The floor of a control box must come off for service, again and again. It is a 1 mm steel sheet, held from below by four M5 x 8 button-head screws. The screws sit 150 mm to each side of the box's middle, and 45 mm before and behind it.

The box's side walls are 2 mm sheet steel, 316 mm apart inside, and end level with the floor's upper face. From front to back there are 133 mm inside. Design the piece along each side wall that takes the screws; 400 a year.

Beside each wall a strip 24 mm wide is free of valves up to 10 mm above the floor. A handlebar crosses the box with its underside 8.5 mm above the floor. The load is only the floor's own weight and a careless hand.

A 1 mm floor or a 2 mm wall can't hold an M5 thread that is used often, so each side gets a solid strip to tap. It is laser-cut from 6 mm S235 and welded to the wall.

Six millimetres give 7 turns of thread and still pass under the handlebar with 2.5 mm to spare. The screws reach 7 mm past the floor, so they use the whole thickness.

The strip is 16 mm wide. Against the wall, that puts the thread in its middle, 8 mm from the sheet, and it stays inside the free 24 mm. At 126 mm it is 7 mm shorter than the box inside, so it touches neither front nor back. The two threads are 90 mm apart, and both ends are alike, so the same strip fits left and right.

The part in build123d (millimetres):

```python
"""Box rail."""

from build123d import *

RAIL_WIDE = 16
RAIL_LONG = 126
RAIL_T = 6
RAIL_SCREWS = 90
UP = (Align.CENTER, Align.CENTER, Align.MIN)


def drill(d, depth, *spots, point=False):
    """Holes from planes or (x, y) into the piece; point leaves a 118 degree drill's cone."""
    with Locations(*spots):
        Cylinder(d / 2, depth, align=UP, mode=Mode.SUBTRACT)
        if point:
            with Locations((0, 0, depth)):
                Cone(d / 2, 0, 0.3 * d, align=UP, mode=Mode.SUBTRACT)


def block(x, y, z, corner=0):
    """A block between pairs of x, y and z; corner rounds its upright edges."""
    with BuildSketch(Plane.XY.offset(z[0])) as sketch:
        with Locations((sum(x) / 2, sum(y) / 2)):
            RectangleRounded(x[1] - x[0], y[1] - y[0], corner) if corner else Rectangle(x[1] - x[0], y[1] - y[0])
    extrude(sketch.sketch, z[1] - z[0])


def about(size, middle=0):
    return middle - size / 2, middle + size / 2


with BuildPart() as part:
    block(about(RAIL_WIDE), about(RAIL_LONG), (0, RAIL_T), 2)
    drill(5, RAIL_T, *[(0, y) for y in about(RAIL_SCREWS)])

result = part.part
```
